Glass beads of 100 to 150 microns fill the cells of a soft robot's legs, and vacuum is drawn from the bottom of each cell to lock them. Something must let the air out and keep the beads in.

- The cell is a sector of a ring: radii 6.75 and 11 mm, a third of the circle less a 1.5 mm web between cells, with corners of 0.8 mm radius.
- Its floor is the top of a silicone tongue, 0.15 mm smaller all round and chamfered by 0.4 mm at the edge, with one opening 2 mm across at 8.9 mm radius, on the sector's middle line.
- Suction is 0.69 bar below atmosphere, switched several times in each stride.
- The floor bends slightly with the leg.
- The part is fitted to the tongue by hand before the cell's walls are slid over it, and must not fray.
- 90 a year.

Woven nylon cloth with 40 micron openings stops the smallest bead, at 100 microns, with room to spare. It is 0.2 mm thick and bends with the rubber.

A small disc over the 2 mm opening would use less cloth, but it is fiddly to place, and a little stray adhesive would close it. I cut the cloth to the whole cell's outline instead. The tongue's edge then shows where it goes, and a flat border of about 0.6 mm at the narrowest is left round the opening to bed in silicone adhesive.

The outline is 0.15 mm inside the cell all round, so the walls slide past without turning up its edge: radii of 6.9 and 10.85 mm, and corners of 0.65. It is cut by laser, which melts the nylon's edge and seals it against fraying. That needs no cutting tool for 90 small pieces.

The model, in CadQuery:

```python
"""Filter."""

import math
import cadquery as cq

BARREL_D = 25
CELLS = 3
BORE_D, WALL, CELL_CORNER = 10.5, 1.5, 0.8  # the bore runs down the leg's middle, inside the ring of cells
FILTER = 0.2
GLUE_GAP = 0.15
CELL_INNER_R, CELL_OUTER_R = BORE_D / 2 + WALL, BARREL_D / 2 - WALL


def cell(inset=0.0):
    """The section of one cell, which lies about +x."""
    inner_r, outer_r = CELL_INNER_R + inset, CELL_OUTER_R - inset
    half_wall = WALL / 2 + inset

    def corner(r):
        angle = math.pi / CELLS - math.asin(half_wall / r)
        return r * math.cos(angle), r * math.sin(angle)

    (xi, yi), (xo, yo) = corner(inner_r), corner(outer_r)
    return (
        cq.Workplane("XY")
        .moveTo(xi, -yi)
        .threePointArc((inner_r, 0), (xi, yi))
        .lineTo(xo, yo)
        .threePointArc((outer_r, 0), (xo, -yo))
        .close()
    )


result = cell(GLUE_GAP).extrude(FILTER).edges("|Z").fillet(CELL_CORNER - GLUE_GAP)
```
